Design a lug that holds a removable 12 mm rod under a plate, or above one, on a survey drone. The rod joins airframe, landing gear and payload. Its axis runs parallel to the plate, 22 mm from the plate's face. A bought rubber grommet sits between lug and rod; its groove is 18 mm in diameter and 6 mm wide, between 21 mm flanges. The plate has two 3.4 mm holes, 12 mm to either side of the rod's axis. In a hard landing the rod presses the lug toward the plate with 290 N, or pulls it away with 150 N. Neighbouring grommets leave 5.8 mm each way along the rod from the lug's middle, and a window in another plate leaves 18 mm to either side of the rod. Where the lug stands above its plate, that other plate lies 12 mm beyond the rod's axis. Eight per aircraft, 800 a year.

The grommet settles the ring: an 18 mm bore in a lug 6 mm thick. An outer radius of 11.5 mm leaves 2.5 mm of wall, and 0.5 mm to the plate beyond the rod. The 150 N pull crosses two such walls, 30 mm² together, at only 5 MPa, but it also bends the ring. As a plain ring of 10.25 mm mean radius under a point load, it would see 150 × 10.25 / π = 490 N mm on a section modulus of 6.25 mm³, or 78 MPa; the grommet spreads the load, so the true figure is lower. 6061-T6 yields at 240 MPa, so it does.

The foot is 31 mm wide, inside the 36 mm available, and 10 mm deep. Two M3 threads enter it from the plate's side, 7.5 mm deep and 24 mm apart, with 1.5 mm of metal on either side of each. Screws through the plate mean that no nut has to be held beside the grommet.

Straight flanks run from the foot tangentially onto the ring, so the whole outline is one pass of a 12 mm cutter round a 6 mm thick blank. Drilling and tapping in a jig finish it. With 800 a year, that single profile matters more than the last gram.

CAD program (build123d, mm):

```python
"""Long eye."""

import math
from build123d import *

SIDES = (1, -1)
ARM_Z = 283
PLATE_T, FRAME_GAP = 2, 32
FLOOR_Z = ARM_Z - FRAME_GAP / 2
BELLY_Z = FLOOR_Z - PLATE_T
ROD_Z = 243
EYE_T, EYE_R, EYE_BORE, EYE_HALF, EYE_FOOT, EYE_SCREW_Y, EYE_TAP = 6, 11.5, 18, 15.5, 10, 12, 7.5
LONG_EYE = BELLY_Z - ROD_Z


def closed(half):
    """A whole outline from its half on +x."""
    return half + [(-x, y) for x, y in reversed(half) if x]


def blind(point, way, diameter, depth):
    """The cylinder that cuts a blind hole that enters at point."""
    return Solid.make_cylinder(diameter / 2, depth, Plane(point, z_dir=way))


height = LONG_EYE

knee = Vector(EYE_HALF, height - EYE_FOOT)
touch = (knee.normalized() * EYE_R).rotate(Axis.Z, -math.degrees(math.acos(EYE_R / knee.length)))
with BuildPart() as eye:
    with BuildSketch():
        with BuildLine():
            flanks = Polyline(*closed([(touch.X, touch.Y), (knee.X, knee.Y), (EYE_HALF, height)]))
            ThreePointArc(flanks @ 1, (0, -EYE_R), flanks @ 0)
        make_face()
    extrude(amount=EYE_T / 2, both=True)
    Hole(EYE_BORE / 2)
    add([blind((s * EYE_SCREW_Y, height, 0), (0, -1, 0), 3, EYE_TAP) for s in SIDES], mode=Mode.SUBTRACT)

result = eye.part
```
